Inside a fume enclosure's overhead box, 115 V parts on the rear wall must be walled off from the fan's air stream and from staff who change the filter. With x from the box's rear face, y from its middle and z from its floor, in mm, the parts span y -299 to 120 and z 23 to 105, and their wires reach about x 55; the wall's inner face is at x 1.2 with a 1.2 mm bend radius at the floor, earth studs with M4 nuts stand at x 28, a ledge hangs to z 114 and a fan deck begins at x 75. M4 screws come up through the floor at (50.4, -255) and (50.4, 85) and must earth it, and 24 V wires leave toward positive y at x 31, z 11.8 in a 12 mm grommet; 400 a year, in dry filtered air.

The cover is a box open to the rear wall, 440 mm wide, 111 mm high and 60 mm deep. It is laser cut and bent from 1.2 mm galvanised steel. Filtered, dry air doesn't call for paint, and bare zinc lets the screws earth the cover.

Its front stands at x 62.4, between the wires and the fan deck. The top passes about 5 mm above the tallest part and 3 mm under the ledge.

The lower wall is cut back to a foot 20 mm deep. A full one would land on the earth studs; the foot starts 10 mm ahead of their nuts. It has two 5.4 mm holes for M4 clinch nuts, so the screws enter from below and nobody needs to reach inside.

The open edges stop at x 2.4. That leaves 1.2 mm to the rear wall and keeps the side walls' lower corners out of the bend there. The side wall at positive y has the 12 mm grommet hole.

CAD program (CadQuery, mm):

```python
"""Mains cover. It walls inlet, fuse, outlet and supply off from the filter bay and the exhaust air.

x and y are the brief's, but the box's floor, the brief's z = 0, lies at z = 601.21 (FLOOR) here.
"""

import cadquery as cq

SHEET = 1.21
BEND_R = 1.2
BEND = SHEET + BEND_R  # outside radius
RELIEF, SEAM = 0.6, 0.5  # gaps at the folded corners, which stay open
CLINCH_HOLE = {3: 4.2, 4: 5.4, 6: 8.7}
CEILING = 600
FLOOR = CEILING + SHEET
MAINS_Y, MAINS_W, MAINS_H, MAINS_DEEP, MAINS_FOOT, MAINS_PITCH = -85, 440, 111, 60, 20, 340  # the cover over all mains parts
BUSH_HOLE = 12
BUSH_X = 31
BUSH_Z = 613
LOW = (True, True, False)
SIDES = (-1, 1)

MAINS_X = BEND + MAINS_DEEP
MAINS_SCREWS = [(MAINS_X - MAINS_FOOT + 8, MAINS_Y + s * MAINS_PITCH / 2) for s in SIDES]


def channel(plane, width, height):
    """The section of a sheet with two walls folded up, drawn on the plane."""
    x = width / 2
    return (
        cq.Workplane(plane)
        .moveTo(-x, height)
        .vLineTo(BEND)
        .tangentArcPoint((BEND, -BEND))
        .hLineTo(x - BEND)
        .tangentArcPoint((BEND, BEND))
        .vLineTo(height)
        .hLine(-SHEET)
        .vLineTo(BEND)
        .tangentArcPoint((-BEND_R, -BEND_R))
        .hLineTo(BEND - x)
        .tangentArcPoint((-BEND_R, BEND_R))
        .vLineTo(height)
        .close()
    )


def pan(length, width, height):
    """A sheet with four walls folded up; the side walls close over the end walls."""
    foot = BEND + RELIEF
    walls = cq.Workplane("XY", origin=(0, 0, foot))
    side_walls = walls.rarray(1, width - SHEET, 1, 2).box(length, SHEET, height - foot, centered=LOW)
    end_walls = walls.rarray(length - SHEET, 1, 2, 1).box(
        SHEET, width - 2 * (SHEET + SEAM), height - foot, centered=LOW
    )
    return (
        channel("XZ", length, height)
        .extrude(width / 2 - BEND, both=True)
        .union(channel("YZ", width, height).extrude(length / 2 - BEND, both=True))
        .union(side_walls)
        .union(end_walls)
    )


cover = (
    pan(MAINS_H, MAINS_W, MAINS_DEEP)
    .rotate((0, 0, 0), (0, 1, 0), -90)
    .translate((MAINS_X, MAINS_Y, FLOOR + MAINS_H / 2))
)

# the lower wall is only a foot
cover = cover.cut(
    cq.Workplane("XY", origin=(0, MAINS_Y, FLOOR)).box(
        2 * (MAINS_X - MAINS_FOOT), MAINS_W - 2 * SHEET, SHEET, centered=LOW
    )
)
cover = cover.cut(
    cq.Workplane("XY", origin=(0, 0, FLOOR))
    .pushPoints(MAINS_SCREWS)
    .circle(CLINCH_HOLE[4] / 2)
    .extrude(SHEET)
)
cover = cover.cut(
    cq.Workplane("XZ", origin=(BUSH_X, MAINS_Y + MAINS_W / 2, BUSH_Z))
    .circle(BUSH_HOLE / 2)
    .extrude(SHEET)
)

result = cover
```
